Each end of a short bronze link in a robot's wrist turns on a pin that stands out from one side only. The link's eye has an 8 mm bore and is 6 mm thick, carries up to 1.2 kN in alternating directions while it swings through 90°, and must not slip off; one of the eyes lies at the bottom of a 10.5 mm counterbore. The pin is held in a 7 mm bore, in one place through a 6 mm crank and in the other in a 6 mm wall with electronics behind it, and it must come out again for repair from the link's side; 80 are needed a year.

The pin is a small cantilever, so its root decides. The link pulls 3.3 mm from the mounting face: 1,200 N × 3.3 mm = 4 N m on a 7 mm shank, or about 117 MPa. Because the load alternates, I take quenched and tempered 42CrMo4, turned and then ground.

The shank is 7.03 mm, a press fit, and 5.5 mm long, so it ends inside both walls. The journal is 7.96 mm, which runs in the 8 mm eye at 1,200 / (8 × 6) = 25 MPa. Its small shoulder stops the pin at the right depth.

The journal is 6.6 mm long and leaves the link 0.6 mm of end play. A head 10 mm across and 1.5 mm thick keeps the link on and fits into the counterbore. An M3 thread in the head takes a puller.

CAD program (CadQuery, mm):

```python
"""Link pin. Pressed in; a puller goes into the thread in its end."""

import cadquery as cq

PRESS = 0.03
SLIP = 0.04
LINK_T = 6
LINK_PIN = (7, 5.5, 8, LINK_T + 0.6, 10)      # seat and depth of its pressed shank, d and length of its journal, and its head's diameter
PITCH = {2: 0.4, 2.5: 0.45, 3: 0.5, 4: 0.7, 5: 0.8, 6: 1, 8: 1.25}


def tapped(body, m, depth):
    return body.cboreHole(m - PITCH[m], m, depth, depth + 2 * PITCH[m])


def section(points):
    """Half the section of a round piece, from (diameter, z)."""
    return cq.Workplane("XZ").polyline([(d / 2, z) for d, z in points]).close()


def pin_points(seat, depth, d, length, head):
    shank, d = seat + PRESS, d - SLIP
    end = [(d, length), (head, length), (head, length + 1.2), (head - 0.6, length + 1.5)]
    return [(0, -depth), (shank - 0.8, -depth), (shank, 0.5 - depth), (shank, 0), (d - 0.3, 0), (d, 0.15), *end, (0, end[-1][1])]


pin = section(pin_points(*LINK_PIN)).revolve(360, (0, 0), (0, 1))
pin = tapped(pin.faces(">Z").workplane(origin=(0, 0, 0)), 3, 4)

result = pin
```
